- Turns a robot's head from a servo, through a friction clutch that slips near 2 N m.
- Datum: the face that carries the clutch's lining; z outward, mm.
- Outward follow: lining (1 thick, 22 outside, 12 hole), the head's ear (2), a washer (1.5) and five disc springs. Each spring must be held at 0.81, where it gives 575 N.
- A shoulder screw clamps them: shoulder 6 x 12, then M5 x 9.5. It must tighten hard without a setting gauge.
- Inward: a plain bush, 10 bore, from z -2 to -9.
- Servo output: 25-tooth spline, 5.9 across, from z -14 to -17.8. It must not feel the screw being tightened.
- Between bush and lining, stay within a radius of 12.3.
- Slow swinging, ±30°; no oil.
- One per robot; 2,000 a year.

The clutch's force should come from the part's own depth, not from the fitter's hand. The stack is 1 + 2 + 1.5 + 5 × 0.81 = 8.55 mm and the shoulder is 12 mm, so a 6 mm counterbore that ends at z -3.45 seats the screw exactly when the springs reach 575 N.

Hexagon bar, 22 mm across flats, leaves a flange that a spanner can hold while the screw is tightened, so the servo's gears see none of it. Its corners are turned to 24 mm and clear the 12.3 mm radius. The flange is 1.7 mm thick and leaves 0.3 mm of end float at the bush. Bent by 575 N it sees about 90 MPa, which the steel carries easily.

An 11.9 mm spigot, 0.7 mm high, centres the lining, which is glued on. The journal is 9.95 mm. Behind the M5 thread the last 4 mm are broached to the servo's spline; at 2 N m its teeth bear about 27 MPa. Free-cutting steel suits turning, tapping and broaching.

The model, in CadQuery:

```python
"""Tilt shaft."""

import math
import cadquery as cq

PIN_PLAY = 0.05
LINING_T = 1
SPLINE = (25, 5.3, 5.9)  # 25-tooth servo spline
SHAFT_D = 10
SHAFT_L = 17.5
SHAFT_FLANGE = 22
SHAFT_CORNERS = 24
SHAFT_FLANGE_T = 1.7
LINING_HOLE = 12
LINING_SEAT = 0.7
YOKE_T = 2
CLUTCH_WASHER, CLUTCH_SPRING, CLUTCH_SPRINGS, SHOULDER_L = (40, 1.5), (0.7, 0.81), 5, 12  # DIN 2093 A 12.5 in series: thickness, and height at 575 N
CLUTCH_STACK = LINING_T + YOKE_T + CLUTCH_WASHER[1]
SHAFT_PILOT = SHOULDER_L - CLUTCH_STACK - CLUTCH_SPRINGS * CLUTCH_SPRING[1]  # the shoulder screw seats here, and so sets the springs


def radial(r, degrees):
    return r * math.cos(math.radians(degrees)), r * math.sin(math.radians(degrees))


def spline(play=0.0):
    count, root, tip = SPLINE
    return [radial(d / 2 + play, (k + f) * 360 / count) for k in range(count) for f, d in ((-0.2, tip), (0.2, tip), (0.38, root), (0.62, root))]


SPLINE_L = 4
SHAFT_R = (SHAFT_D - PIN_PLAY) / 2


def flanged_journal(length, flange, top):
    """Journal and flange, with flats for the spanner; top: the corners of what stands on the flange."""
    flats = cq.Workplane("XY").polygon(6, 2 * SHAFT_FLANGE / math.sqrt(3)).extrude(length, both=True)
    return (
        cq.Workplane("XZ")
        .polyline([(0, -length), (SHAFT_R - 0.5, -length), (SHAFT_R, 0.5 - length), (SHAFT_R, -flange), (SHAFT_CORNERS / 2, -flange), *top])
        .close()
        .revolve(360, (0, 0, 0), (0, 1, 0))
        .intersect(flats)
    )


LINING_SPIGOT = [(SHAFT_CORNERS / 2, 0), (LINING_HOLE / 2 - 0.05, 0), (LINING_HOLE / 2 - 0.05, LINING_SEAT), (0, LINING_SEAT)]

socket = cq.Workplane("XY", origin=(0, 0, -SHAFT_L)).polyline(spline(0.01)).close().extrude(SPLINE_L)

result = (
    flanged_journal(SHAFT_L, SHAFT_FLANGE_T, LINING_SPIGOT)
    .faces(">Z")
    .workplane(origin=(0, 0, 0))
    .cboreHole(5, 6, LINING_SEAT + SHAFT_PILOT)  # M5
    .cut(socket)
)
```
